This pane covers the face of a children's drawing robot. The lit eyes must show through it, while the frame behind stays dark. The face should look gently domed.

- Seat: a flat-floored rebate in a black frame, with a rim 1.8 mm high. Its wall runs 2.6 mm inside a closed cubic B-spline with control points x,z in mm (x across, z up): -40,52; -38,59.5; -31.5,68.5; -23,75.5; 1,77; 25.5,77; 37,75; 41.5,66.5; 42.5,58; 39,46; 29,36.5; 13.5,32.5; -11.5,31.5; -26.5,33.5; -36.5,41.5.
- Held by adhesive on the floor, round a 43.3 × 23.3 mm opening centred on x 2.5, z 56.
- Touched and wiped often; knocks from pens.
- 1,500 a year.

Smoked polycarbonate passes the light of the eyes, dims the frame behind and stands knocks without splintering. But it is soft: wiping and pen points would soon scratch it bare. So its front gets a clear, UV-cured hard coat made for polycarbonate, about 0.01 mm thick. It is sprayed on once the pane is trimmed, and before it is glued in; the back is masked, so that the adhesive grips bare polycarbonate. A pen point that is pressed hard can still leave a mark. Moulding gives the curved face its polish straight from the tool.

The edge runs 2.7 mm inside the given curve, which leaves 0.1 mm to the rebate's wall. The back is flat, so it beds on the adhesive. With the domed front it makes a weak lens: the display lies 1.2 mm behind the pane, and its picture looks about 3% taller and 1% wider, which doesn't matter for drawn eyes.

The front is a piece of a ring, with radii of 290 mm across and 85 mm up. Its crown, at x 1 and z 55, is 4.3 mm thick and stands 2.5 mm out of the rim. Over most of the edge the pane thins to between 1.6 and 2.1 mm, near the rim's height. It is thinner still at the upper corner on the +x side, with 0.7 mm, and at the lower corner on the -x side, with 1.2 mm; there the rim stands 1.1 and 0.6 mm above it. The thick middle needs a long packing time against sink marks, and packing works only until the edge at the gate freezes. So the gate belongs at the middle of the top edge, where the pane is 2.1 mm thick, and should be wide and nearly as thick; its stub is trimmed flush, to fit the 0.1 mm gap. Even there the edge freezes in about a quarter of the middle's time, so some sink remains a risk: look for it in the reflections of the first mouldings.

CAD program (FreeCAD, mm):

```python
"""Window. x and z are the brief's; y runs into the face, with the rebate's floor at -7.7 and the pane's crown at -12."""

import math
import FreeCAD as App
import Part
from FreeCAD import Vector

WINDOW_Y = -12
FACE = [  # the brief's control points, x and z, round the black frame
    (-40, 52), (-38, 59.5), (-31.5, 68.5), (-23, 75.5), (1, 77), (25.5, 77), (37, 75), (41.5, 66.5),
    (42.5, 58), (39, 46), (29, 36.5), (13.5, 32.5), (-11.5, 31.5), (-26.5, 33.5), (-36.5, 41.5),
]
BEZEL_INSETS = 1.2, 2.6, 3.6  # the frame's front edge, the rebate's wall, the hollow behind its floor; only the second is used here
WINDOW_BACK = -7.7
WINDOW_BOW = (290, 85)
EYE_Z = 55


def along(rows, t):
    """The point at t of the smooth closed curve (a cubic B-spline) that the rows control."""
    i = math.floor(t)
    s = t - i
    weights = (1 - s) ** 3, 3 * s**3 - 6 * s * s + 4, 3 * (s + s * s - s**3) + 1, s**3
    return sum((rows[(i + k - 1) % len(rows)] * (w / 6) for k, w in enumerate(weights)), Vector())


def spline(points, start, end):
    """A cubic spline through the points, one unit of parameter apart, with the given end derivatives."""
    n = len(points) - 1
    slopes = [start] + [(points[k + 1] - points[k - 1]) * 0.5 for k in range(1, n)] + [end]
    for _ in range(40):  # settles the slopes at which the curvature is continuous
        for k in range(1, n):
            slopes[k] = ((points[k + 1] - points[k - 1]) * 3 - slopes[k - 1] - slopes[k + 1]) * 0.25
    poles = [points[0], points[0] + start * (1 / 3)]
    poles += [points[k] * 2 - points[k + 1] + (slopes[k] * 2 + slopes[k + 1]) * (1 / 3) for k in range(1, n)]
    poles += [points[n] - end * (1 / 3), points[n]]
    curve = Part.BSplineCurve()
    curve.buildFromPolesMultsKnots(poles, [4] + [1] * (n - 1) + [4], [float(k) for k in range(n + 1)], False, 3)
    return curve.toShape()


def loop(points):
    """A smooth ring through an even number of points, in two halves."""
    n = len(points)
    tangent = lambda k: (points[(k + 1) % n] - points[k - 1]) * 0.5
    return [spline((points + points[:1])[k:k + n // 2 + 1], tangent(k), tangent((k + n // 2) % n)) for k in (0, n // 2)]


def face_outline(y, inset):
    """The outline FACE at depth y, drawn in by inset."""
    rows = [Vector(x, y, z) for x, z in FACE]
    points = []
    for k in range(2 * len(rows)):
        t = k / 2
        inward = Vector(0, 1, 0).cross(along(rows, t + 0.01) - along(rows, t - 0.01)).normalize()
        points.append(along(rows, t) + inward * inset)
    return Part.Face(Part.Wire(loop(points)))


across, up = WINDOW_BOW
centre = Vector(1, WINDOW_Y + across, EYE_Z)

# the outer half of a ring's section, turned about the upright axis
top = centre + Vector(0, across - up, up)
bottom = centre + Vector(0, across - up, -up)
section = Part.Wire([
    Part.Arc(top, centre + Vector(0, across, 0), bottom).toShape(),
    Part.LineSegment(bottom, top).toShape(),
])
ring = Part.Face(section).revolve(centre, Vector(0, 0, 1), 360)

window = face_outline(WINDOW_BACK, BEZEL_INSETS[1] + 0.1).extrude(Vector(0, -5, 0))
window = window.common(ring)  # its face is a piece of a ring; the hard coat on it, 0.01 thick, isn't drawn

result = window
Part.show(result)
```
